Inside an electric cylinder this part joins a ball nut to a hollow rod, with 513 N either way and 5 kN when its end faces strike rubber stop rings (30.8 mm inside, 36.9 mm outside) that stand 308 mm apart, between which it travels 272 mm. It runs in a 40 mm bore with 10 mm ways above and below, their floors 22.5 mm from the axis; the rod's end face is the datum, with a 25 mm pilot bore 3.5 mm deep and an M24 x 1.5 thread to 19 mm, and the nut (24 x 32 mm, on a 12 mm screw) has a 4 mm keyway at mid-length opposite its grease hole and is clamped by an M28 x 1 ring, a cup 10 mm long that reaches 7 mm over the nut's end. It also carries two wear rings (39.95 mm outside, 1.5 x 3.8 mm), two guide keys (9.88 x 13 x 5.5 mm) with M2.5 screws, a magnet ring (38.5 x 33 x 6 mm) and a side-facing oiler (5 x 6 mm); 800 a year.

The stops leave 308 − 272 = 36 mm of length, so everything is packed round the nut. I turn the part from 6061-T6 bar, mill the key pockets and anodise it.

The body is 39 mm across, and only the wear rings touch the bore. Their grooves lie 2 mm from each end, for the widest guiding base. Magnet and keys fit between them.

The nut rests against a 3.5 mm wall, which takes the pushing thrust; the M28 thread behind takes the clamping ring. An M4 set screw enters the keyway at mid-length. It stops the nut from turning and keeps its grease hole under the oiler on the opposite side.

The key pockets have floors 16.5 mm from the axis, so the keys end 0.5 mm short of the way floors.

In front, an 18 mm threaded nose with a 24.98 mm pilot centres the rod. Its weakest ring, 21.6 mm outside and 14 mm inside, has 212 mm²: 24 MPa at 5 kN.

The model, in CadQuery:

```python
"""Piston. z = 0 is the rod's end face, and y is up. Its threaded nose lies inside the rod, before z = 0."""

import math
import cadquery as cq

BARREL_L = 320
LEAD_IN = 0.5
EDGE = 0.3
PRESS = 0.02
REAM_STOCK, REAM_ROOM = 0.2, 0.5
JIG_POINT = 118  # angle of the drill
SPIGOT_L = 3
BORE = 40  # that the piston runs in, honed to H7
WAY_W = 10
GUIDE_PLAY = 0.05  # of the wear rings in the bore
WAY_PLAY = 0.12  # of the keys in their ways, with room for the acetal to grow when warm
OILER_D = 5
OILER_L = 6
OIL_WAY_D = 2
BUFFER_T = 6
BUFFER_SUNK = 3
RECESS_Z = BUFFER_SUNK - SPIGOT_L
STROKE = 250  # what the barrel has room for
OVERRUN = 11
NUT_D = 24
NUT_L = 32
PISTON_D, PISTON_WALL, PISTON_WAY_D = 39, 3.5, 14
PISTON_L = BARREL_L - 2 * (BUFFER_T - RECESS_Z) - STROKE - 2 * OVERRUN
PISTON_THREAD = 28
PISTON_THREAD_L = 7.5
PISTON_RELIEF_D = 28.4
PISTON_RELIEF_W = 2
WEAR_D = BORE - GUIDE_PLAY
WEAR_T = 1.5
WEAR_LAND = 2
WEAR_GROOVE_D, WEAR_GROOVE_W = WEAR_D - 2 * WEAR_T, 4
WEAR_GROOVES = (WEAR_LAND, PISTON_L - WEAR_LAND - WEAR_GROOVE_W)
MAGNET_BORE = 33
MAGNET_W = 6
MAGNET_Z = 7.5
KEY_W, KEY_L, KEY_H, KEY_R, KEY_Z, KEY_FLOOR, KEY_PLAY = WAY_W - WAY_PLAY, 13, 5.5, 2.5, 21.5, 16.5, 0.05
KEY_THREAD = 2.5
KEY_SIDES, GRUB_SIDE, GREASE_SIDE = (90, 270), 180, 0
GRUB_THREAD = 4
NUT_SEAT_END = PISTON_L - PISTON_THREAD_L - PISTON_RELIEF_W
NUT_MIDDLE = PISTON_WALL + NUT_L / 2
ROD_D = 30
ROD_PILOT_D, ROD_PILOT_L, ROD_PILOT_PLAY = 25, 3, 0.02  # centres the rod on the piston's nose
END_THREAD = 24
END_SHANK_L = 18
END_RELIEF_W = 3.15
END_RELIEF_D = 21.6
PISTON_OUTLINE = [(END_THREAD - 2, -END_SHANK_L), (END_THREAD, 1 - END_SHANK_L), (END_THREAD, -ROD_PILOT_L),
                  (ROD_PILOT_D - ROD_PILOT_PLAY, LEAD_IN - ROD_PILOT_L), (ROD_PILOT_D - ROD_PILOT_PLAY, 0),
                  (PISTON_D - 2 * EDGE, 0), (PISTON_D, EDGE), (PISTON_D, PISTON_L - EDGE), (PISTON_D - 2 * EDGE, PISTON_L)]


def turned(outline, bore=0):
    """Solid turned about z between an outline of diameters and a plain bore."""
    section = [*outline, (bore, outline[-1][1]), (bore, outline[0][1])]
    return (
        cq.Workplane("XZ")
        .polyline([(d / 2, z) for d, z in section])
        .close()
        .revolve(360, (0, 0, 0), (0, 1, 0))
    )


def band(outer, inner, z, width):
    """A plain ring or groove."""
    return turned([(outer, z), (outer, z + width)], inner)


def reamed(d, depth):
    """A blind hole that grips a pin or plug of that diameter, going down from z = 0, with its drill point."""
    drill, bottom = d - REAM_STOCK, -depth - REAM_ROOM
    tip = bottom - drill / 2 / math.tan(math.radians(JIG_POINT / 2))
    return (
        cq.Workplane("XZ")
        .polyline([(0, 0), ((d - PRESS) / 2, 0), ((d - PRESS) / 2, -depth), (drill / 2, -depth), (drill / 2, bottom), (0, tip)])
        .close()
        .revolve(360, (0, 0, 0), (0, 1, 0))
    )


def radial(angle, r, z):
    """A plane on a face that looks outward: angle 90 is the top, 0 the +x side."""
    c, s = math.cos(math.radians(angle)), math.sin(math.radians(angle))
    return cq.Plane(origin=(r * c, r * s, z), xDir=(s, -c, 0), normal=(c, s, 0))


def nut_seat(thread_d):
    """The piston's bore from its mouth inward, with the thread at that diameter."""
    mouth = PISTON_THREAD + 2 * EDGE
    return [(mouth, PISTON_L), (thread_d, PISTON_L - (mouth - thread_d) / 2), (thread_d, NUT_SEAT_END), (NUT_D + 2 * LEAD_IN, NUT_SEAT_END),
            (NUT_D, NUT_SEAT_END - LEAD_IN), (NUT_D, PISTON_WALL), (PISTON_WAY_D, PISTON_WALL)]


piston = (
    turned(PISTON_OUTLINE, PISTON_WAY_D)
    .cut(band(ROD_D, END_RELIEF_D, -ROD_PILOT_L - END_RELIEF_W, END_RELIEF_W))
    .cut(turned(nut_seat(PISTON_THREAD)))
    .cut(band(PISTON_RELIEF_D, 0, NUT_SEAT_END, PISTON_RELIEF_W))
)
for z in WEAR_GROOVES:
    piston = piston.cut(band(BORE, WEAR_GROOVE_D, z, WEAR_GROOVE_W))
piston = piston.cut(band(BORE, MAGNET_BORE, MAGNET_Z, MAGNET_W))

key_seat = cq.Sketch().rect(KEY_W + KEY_PLAY, KEY_L + KEY_PLAY).vertices().fillet(KEY_R)
for side in KEY_SIDES:
    floor = radial(side, KEY_FLOOR, KEY_Z)
    piston = piston.cut(cq.Workplane(floor).placeSketch(key_seat).extrude(KEY_H))
    piston = piston.cut(cq.Workplane(floor).circle(KEY_THREAD / 2).extrude(-KEY_FLOOR))

grub = radial(GRUB_SIDE, PISTON_D / 2, NUT_MIDDLE)
piston = piston.cut(cq.Workplane(grub).circle(GRUB_THREAD / 2).extrude(-PISTON_D / 2))

# oiler and its way to the ball nut
grease = radial(GREASE_SIDE, PISTON_D / 2, NUT_MIDDLE)
piston = piston.cut(cq.Workplane(obj=reamed(OILER_D, OILER_L).val().moved(cq.Location(grease))))
piston = piston.cut(cq.Workplane(grease).circle(OIL_WAY_D / 2).extrude(-PISTON_D / 2))

result = piston
```
